An infrared receiver on a floor robot looks straight up, but the remote control and the charging dock send their beams almost level, from any side. Design the part that brings those beams down into it. On one upright axis, with heights from the floor, the receiver is 7.94 mm across with a rounded top at 79 mm; the panel that carries the part is 2 mm thick with its top at 78 mm and has an 11.1 mm hole; the robot's top surface, 16 mm behind, stands at 80 mm, and nothing may rise above 95 mm. It is exposed to dust and knocks, and 60,000 a year are made.

Level light has to turn through 90° from all round, which a 45° cone does. I sink the cone into the top of a clear plug, point downward. In polycarbonate, light is totally reflected beyond about 39°, so a polished surface mirrors at 45° without any coating. Polycarbonate also takes knocks, and can be tinted dark and still pass infrared.

The cone runs from 80.5 to 85 mm, so all of it looks over the robot's top at 80 mm. It is 9 mm across at the rim, a little wider than the receiver.

The body is 14 mm across at its foot and tapers by 4°, which helps it out of the mould. Its shoulder rests on the panel, and an 11 mm spigot centres it in the hole. From below, an 8.1 mm bore takes the receiver and ends at 79.2 mm, just above its top. Both fits are loose, so glue under the shoulder holds the plug to the panel, and glue round the receiver's side, clear of its top, holds it in the bore.

The part in CadQuery (millimetres):

```python
"""Receiver dome."""

import math

import cadquery as cq

WALL = 2
DRAFT = 0.5
DECK = 78
DOME_D = 14
DOME_TOP = 85
MIRROR_R = 4.5
RECEIVER_Z = 73

pocket_r = 8.1 / 2
pocket_z = RECEIVER_Z + 6.2
pocket_top_r = pocket_r - (pocket_z - DECK + WALL) * math.tan(math.radians(DRAFT))
dome_top_r = DOME_D / 2 - (DOME_TOP - DECK) * math.tan(math.radians(4))

# Half section of (radius, z)
section = [
    (0, pocket_z),
    (pocket_top_r, pocket_z),
    (pocket_r, DECK - WALL),
    ((DOME_D - 3) / 2, DECK - WALL),
    ((DOME_D - 3) / 2, DECK),
    (DOME_D / 2, DECK),
    (dome_top_r, DOME_TOP),
    # The polished 45 degree cone mirrors level beams from all round down into the receiver
    (MIRROR_R, DOME_TOP),
    (0, DOME_TOP - MIRROR_R),
]

dome = (
    cq.Workplane("XZ")
    .polyline(section)
    .close()
    .revolve(360, (0, 0), (0, 1))
    .faces(">Z")
    .edges(cq.selectors.RadiusNthSelector(-1))
    .fillet(1)
)

result = dome
```
